The floor pan of an indoor pet robot of 12 kg, which pets lean on. Datum: shoulder axis x = 0, rearward positive; floor z = 0.

- Takes three castor bearings, 19 outside and 6 wide: undersides at z 32.5 at (73, ±65) and z 37.1 at (22, 0). The castors swivel fully within a radius of 25.2 below them.
- Carries a steel frame whose 4 mm feet rest at z 27, with M4 threads at x −86, −74, −12 and 30, y ±48, and locating holes of 4.3 at (9, ±48).
- Clears 80 mm wheels at x −44, y 76 to 98.
- Clears the frame's uprights, which reach down to z 22.5 at x −63 to −25, y ±63 to ±67, and the 37 mm wheel motors inboard of them, which reach down to z 28.5.
- Guides two bumper posts, 6.2 across, along x at y ±40, z 52.
- Seats a scanner at z 38, screwed at (88, ±23.5).
- Seats a range sensor at z 31, screwed at (−104, ±27), and a bump sensor at z 33, screwed at (116.5, ±11).
- Seats four drop sensors, which look down through it: at (−99.5, ±84), z 28.5, and at (112, ±77), z 33, each screwed 10 nearer the middle.
- Holds the feet of the body's covers under its ledge, at z 26, by eight screws from below: at (−87.6, ±96), (−0.4, ±96), (26, ±101) and (55, ±101).
- Lies under the body's front shell, whose lower edge is at z 28.7 over the nose and carries the stub of its moulding gate, up to 0.6 long.
- Adds about 2 kg low down, against tipping.
- One castor may carry 45 N.
- Room: x −118 to 125, y ±115, z 18 to 65.
- 3,000 a year.

The robot needs weight near the floor and many seats at different heights. Die-cast zinc gives both in one piece. The floor is 5 mm thick, more than 45 N on a castor asks for, because the mass is wanted: the casting comes to about 2.1 kg. Ribs 4.8 mm wide stiffen it lengthwise and across.

Each castor has a round well with a roof 1.5 mm below its bearing. The seat is bored to 18.98 for a press fit, and a lip above it stops the outer ring. Retaining compound keeps the ring from dropping out below, because warm zinc grows more than steel and eases the fit. Casting draft would spoil that fit, so these seats are machined, and the 6.7 mm bumper guides are drilled.

Eight bosses rise to z 27 under the frame's feet. Screws enter from below, with their heads sunk in the pan. One round and one flat peg place the frame without fighting over the distance between them. Paint covers the rest, with the machined faces masked.

The model, in build123d:

```python
"""Base."""

import math
from bisect import bisect
from functools import cache
from build123d import *

SEAM = 0.3
DRAFT = 0.6
SHUT = 4
GATE_ROOM, GATE_IN = 0.6, 1.2  # room for the stub of a gate, and how far under the skin the front shell's gate begins
PILOT = 2.3
PLATE = 4
SIDES = (-1, 1)
X, Y, Z = Vector(1, 0, 0), Vector(0, 1, 0), Vector(0, 0, 1)
BODY_ROWS = [(0, 106, 130, 114, 6.5, 5.4), (28, 114.5, 129.5, 114, 6, 5.3), (45, 119.7, 129, 113.5, 5.3, 5), (60, 122.5, 128.8, 112.5, 4.8, 4.8),
             (75, 123, 128.4, 111.5, 4.4, 4.5), (100, 121.3, 126.5, 109, 3.9, 4.2), (130, 117.8, 122.3, 106, 3.4, 3.7), (160, 112, 114.8, 102, 2.9, 3.1),
             (180, 107, 108, 99, 2.6, 2.8), (200, 100.7, 100.3, 95.5, 2.45, 2.6), (220, 93.6, 92.4, 91, 2.4, 2.5), (300, 62, 56, 68, 2.4, 2.5)]
ROOF_Z = 244.3
SKIRT_Z = 23.5
NOSE_Z = 28.5
SHOULDER_Y, SHOULDER_Z, SHOULDER_R = 110, 200, 37
ARCH_R = 48
ARCH_Y = 112
POST_Y = 40
POST_Z = 52
LUG_X = (105, 110)
BASE_Z, FLOOR_Z, LEDGE_Z, FOOT_Z = 20, 25, (26, 31), 27
WHEEL_X = -44
WHEEL_R = 40
NOSE_X = WHEEL_X - ARCH_R - SEAM / 2
CASTORS = [(73, -65, 0), (73, 65, 0), (22, 0, 4.6)]
CASTOR_SEAT_Z = 32.5  # underside of the 626 bearing
CASTOR_ROOF = 1.5
CASTOR_SEAT = 18.98
SKIRT_TABS = {"cover": [(WHEEL_X - 43.6, 96), (WHEEL_X + 43.6, 96)], "panel": [(26, 101)], "skirt": [(55, 101)]}
RIBS = [(-66, 0, 4.8, 74, 24, 57), (-22, 0, 4.8, 74, 24, 46), (58, 0, 4.8, 84, 24, 46), (104, 0, 4.8, 66, 24, 37),  # x, y, long, wide, foot, top
        *((x, s * y, *sizes) for x, y, *sizes in ((18, 34.2, 80, 4.8, 24, 45), (25, 72, 50, 4.8, 24, 53), (42, 94, 72, 4.8, 30, 53), (-96.5, 52, 4.8, 32, 24, 56)) for s in SIDES)]
SCANNER_X, SCANNER_Z, SCANNER_EAR = 88, 38, 23.5
DROP_SENSORS = [(x, s * y, z) for x, y, z in ((-99.5, 84, NOSE_Z), (112, 77, 33)) for s in SIDES]  # ahead of the wheels and behind the castors
RANGE_SCREWS, PILOT_DEPTH = [(-104, -27), (-104, 27)], 6
BUMP_SENSOR = (116.5, 0, 33)
BUMP_EAR = 11
SENSOR_POSTS = [*((SCANNER_X, s * SCANNER_EAR, SCANNER_Z) for s in SIDES), *((x, y, LEDGE_Z[1]) for x, y in RANGE_SCREWS), *((BUMP_SENSOR[0], s * BUMP_EAR, BUMP_SENSOR[2]) for s in SIDES),
                *((x, y - math.copysign(10, y), z) for x, y, z in DROP_SENSORS)]
FOOT_HOLES, FOOT_Y, FOOT_PEG_X = (-86, -74, -12, 30), 48, 9


def lean(length, draft=DRAFT):
    return length * math.tan(math.radians(draft))


def peg(at, way, d, length, draft=DRAFT):
    """A boss, or the core pin of a hole: d across where it starts, narrowing along its way."""
    plane = Plane(origin=at, z_dir=way)
    return Solid.make_cone(d / 2, d / 2 - lean(length, draft), length, plane) if draft else Solid.make_cylinder(d / 2, length, plane)


def slab(x0, x1, y0, y1, z0, z1):
    return Solid.make_box(abs(x1 - x0), abs(y1 - y0), abs(z1 - z0), Plane((min(x0, x1), min(y0, y1), min(z0, z1))))


def oblong(wide, high, r=0):
    with BuildSketch() as sketch:
        if not r:
            Rectangle(wide, high)
        elif r < min(wide, high) / 2 - 1e-6:
            RectangleRounded(wide, high, r)
        else:
            SlotOverall(max(wide, high), min(wide, high), rotation=90 * (high > wide))
    return sketch.sketch.face()


def pad(at, way, wide, high, length, r=0, draft=DRAFT):
    """A drafted pad, rib or pocket. Wide runs along x, or along y where the pad's own way is x."""
    plane, less = Plane(origin=at, x_dir=Y if Vector(way).X else X, z_dir=way), lean(length, draft)
    ends = plane * oblong(wide, high, r), plane.offset(length) * oblong(wide - 2 * less, high - 2 * less, r and r - less)
    return Solid.make_loft([end.outer_wire() for end in ends], ruled=True) if draft else Solid.extrude(ends[0], plane.z_dir * length)


def figure(points):
    """A plane figure through (u, v) corners; a third number rounds that corner."""
    with BuildSketch() as sketch:
        with BuildLine():
            Polyline([p[:2] for p in points], close=True)
        make_face()
        for u, v, r in (p for p in points if len(p) > 2):
            fillet(sketch.vertices().sort_by_distance((u, v, 0))[0], r)
    return sketch.sketch.face()


def turned(points, plane=Plane.XY, arc=360):
    """A figure of (radius, height) corners, revolved about the plane's normal."""
    return plane * Solid.revolve(Plane.XZ * figure(points), arc, Axis.Z)


def prism(points, plane, length):
    return Solid.extrude(plane * figure(points), plane.z_dir * length)


def both(*shapes):
    return [*shapes, *(shape.mirror(Plane.XZ) for shape in shapes)]


def row_at(rows, at):
    """The sizes between two rows, on curves that never overshoot them."""
    k = min(max(bisect([r[0] for r in rows], at) - 1, 0), len(rows) - 2)
    step = rows[k + 1][0] - rows[k][0]
    t, sizes = (at - rows[k][0]) / step, []
    for i in range(1, len(rows[0])):
        p, q, r = ((rows[j + 1][i] - rows[j][i]) / (rows[j + 1][0] - rows[j][0]) for j in (max(k - 1, 0), k, min(k + 1, len(rows) - 2)))
        start, end = (2 * a * b / (a + b) if a * b > 0 else 0 for a, b in ((p, q), (q, r)))
        sizes.append(rows[k][i] + step * (q * t * t * (3 - 2 * t) + t * (1 - t) * ((1 - t) * start - t * end)))
    return sizes


def blend(a, b, size):
    """The lesser of two distances, with a fillet of that size where they meet."""
    return min(a, b) - max(size - abs(a - b), 0) ** 3 / (6 * size * size)


def off_body(x, y, z):
    """How far a point lies outside the body: the bell, its roof, a cone for each shoulder and a pad for each wheel arch."""
    front, rear, half, n_front, n_rear = row_at(BODY_ROWS, z)
    length, n = (front, n_front) if x < 0 else (rear, n_rear)
    bell = ((abs(x / length) ** n + abs(y / half) ** n) ** (1 / n) - 1) * half
    trunk = -blend(-bell, ROOF_Z - math.hypot(x, y / 2) / 50 - z, 34)
    inward = SHOULDER_Y - abs(y)
    shoulder = -blend(SHOULDER_R + inward / 4 - math.hypot(x, z - SHOULDER_Z + inward / 6), inward + 18, 20)
    arch = -blend(ARCH_R + 7 - math.hypot(x - WHEEL_X, max(z - WHEEL_R, 0)), ARCH_Y - abs(y), 14)
    return blend(blend(trunk, shoulder, 10 + 30 * min(max((ROOF_Z - z) / 45, 0), 1)), arch, 12)


def on_body(start, way, depth=0):
    """Where a line from inside meets the body's skin, or lies that deep under it."""
    near, far = 0, 170
    for _ in range(22):
        mid = (near + far) / 2
        near, far = (mid, far) if off_body(*(s + w * mid for s, w in zip(start, way))) < 0 else (near, mid)
    point = Vector(start) + Vector(way) * near
    return point - body_normal(point) * depth


def body_normal(point):
    return Vector(*(off_body(*(point + way / 2)) - off_body(*(point - way / 2)) for way in (X, Y, Z))).normalized()


@cache
def body_net():
    """Half sections of the body: level ones up to the chest, then a fan over the shoulders to the neck."""
    fan = [(z, 0) for z in range(10, 170, 10)] + [(170, math.radians(up)) for up in range(0, 73, 4)]
    turns = [math.radians(t + 12 * math.sin(math.radians(2 * t))) for t in range(0, 181, 4)]
    points = [[on_body((0, 0, z), (math.cos(t) * math.cos(up), math.sin(t) * math.cos(up), math.sin(up))) for t in turns] for z, up in fan]
    return [[(p, body_normal(p)) for p in line] for line in points]


def lofted(lines):
    """A smooth solid, symmetric about y = 0, through half sections that start and end on that plane."""
    wires = []
    for line in lines:
        ways = [Y * (line[1] - line[0]).length, -Y * (line[-1] - line[-2]).length]
        half = Edge.make_spline(line, ways, parameters=list(range(len(line))), scale=False)
        wires.append(Wire([half, half.mirror(Plane.XZ).reversed()]))
    return Solid.make_loft(wires)


@cache
def body_skin(depth=0):
    lines = [[p - n * depth for p, n in line] for line in body_net()]
    for k in (0, -1):
        lines[k] = [Vector(p.X, p.Y, lines[k][0].Z) for p in lines[k]]
    return lofted(lines)


def nose_gate():
    """Where the front shell's gate begins, on the inner half of its lower edge."""
    return on_body((0, 0, NOSE_Z + 0.2), -X) + X * GATE_IN


def gate_pocket(grow=0):
    """A pocket in the base's nose takes that gate's stub."""
    return pad((nose_gate().X + 1.8, 0, NOSE_Z), -Z, 4 + 2 * grow, 9 + 2 * grow, GATE_ROOM + grow, 1 + grow, SHUT)


def wheel_wells():
    return both(pad((WHEEL_X, 103, 15), Z, 2 * WHEEL_R + 2, 61, 20, 3, SHUT), pad((WHEEL_X, 70, 15), Z, 43, 18, 20, 3, SHUT))


@cache
def make_base(guides=True):
    """Die-cast zinc: a ribbed pan with a raised ledge, the dark nose, and a well for each castor."""
    tabs = [(x, s * y) for group in SKIRT_TABS.values() for x, y in group for s in SIDES]
    feet = [(x, s * FOOT_Y) for x in FOOT_HOLES for s in SIDES]
    ledge = [(NOSE_X - 2, 101), (6, 101, 3), (13, 108, 3), (122, 108, 46)]
    with BuildPart() as base:
        with BuildSketch(Plane.XY.offset(LEDGE_Z[0])):
            add(figure([*((x, -y, *r) for x, y, *r in ledge), *ledge[::-1]]))
        extrude(amount=LEDGE_Z[1] - LEDGE_Z[0], taper=2)
        add(body_skin() & slab(-130, NOSE_X, -125, 125, SKIRT_Z, NOSE_Z))
        add(pad((2, 0, LEDGE_Z[0]), -Z, 222, 176, LEDGE_Z[0] - BASE_Z, 30, 14))
        add(pad((2, 0, FLOOR_Z), Z, 210, 164, 10, 24, -14), mode=Mode.SUBTRACT)
        add([turned([(0, BASE_Z), (29.2, BASE_Z), (29.5, LEDGE_Z[0]), (29.2, CASTOR_SEAT_Z + 2.5 + z), (0, CASTOR_SEAT_Z + 2.5 + z)], Plane((x, y, 0))) for x, y, z in CASTORS])
        add([peg((x, y, CASTOR_SEAT_Z + z), Z, 26, 8, 1.5) for x, y, z in CASTORS])
        add([peg((x, y, FLOOR_Z), Z, 12, FOOT_Z - FLOOR_Z, 2) for x, y in feet])
        add([peg((FOOT_PEG_X, -FOOT_Y, FLOOR_Z), Z, 4.2, 5.5, 1.5), pad((FOOT_PEG_X, FOOT_Y, FLOOR_Z), Z, 4.2, 3, 5.5, 1.5, 1.5)])  # a round and a flat peg place the frame
        add([peg((x, y, z), -Z, 10, 3, -1.5) for x, y, z in DROP_SENSORS[2:]])
        add([peg((x, y, z), -Z, 6.5, z - (LEDGE_Z[0] + 1 if x > LUG_X[1] else FLOOR_Z - 1), -1.5) for x, y, z in SENSOR_POSTS])
        add([pad((sum(LUG_X) / 2, s * POST_Y, FLOOR_Z - 1), Z, LUG_X[1] - LUG_X[0] + 2 * lean(POST_Z - FLOOR_Z + 1), 15, POST_Z - FLOOR_Z + 8) for s in SIDES])  # bumper guides
        add([pad((x, y, foot), Z, long, wide, top - foot, draft=1.2) for x, y, long, wide, foot, top in RIBS])
        add(prism([(-125, 19), (-94, 19), (-110, SKIRT_Z - 0.1), (-125, SKIRT_Z - 0.1)], Plane.XZ.offset(-120), 240), mode=Mode.SUBTRACT)
        add(prism([(88, BASE_Z), (88, 19), (118, 19), (118, 23.1)], Plane.XZ.offset(-120), 240), mode=Mode.SUBTRACT)
        add(wheel_wells(), mode=Mode.SUBTRACT)
        add(gate_pocket(), mode=Mode.SUBTRACT)
        for x, y, z in CASTORS:
            seat = CASTOR_SEAT_Z + z
            add(turned([(0, 15), (26, 15), (25.4, seat - CASTOR_ROOF, 1.5), (10, seat - CASTOR_ROOF), (CASTOR_SEAT / 2, seat - 1), (CASTOR_SEAT / 2, seat + 6), (7.6, seat + 6), (7.5, seat + 9), (0, seat + 9)], Plane((x, y, 0))), mode=Mode.SUBTRACT)
        add([turned([(0, 19), (4.4, 19), (4.25, FOOT_Z - PLATE), (2.35, FOOT_Z - PLATE), (2.25, 28), (0, 28)], Plane((x, y, 0))) for x, y in feet], mode=Mode.SUBTRACT)
        add([*(peg((x, y, LEDGE_Z[0]), Z, PILOT + 0.1, 6, 1) for x, y in tabs), *(peg((x, y, z), -Z, PILOT + 0.15, PILOT_DEPTH, 1) for x, y, z in SENSOR_POSTS)], mode=Mode.SUBTRACT)
        add([peg(at, -Z, 7, 7.5, 1) for at in DROP_SENSORS], mode=Mode.SUBTRACT)
        if guides:
            add([peg((LUG_X[0] - 2, s * POST_Y, POST_Z), X, 6.7, 9, 0) for s in SIDES], mode=Mode.SUBTRACT)
    return base.part


result = make_base()
```
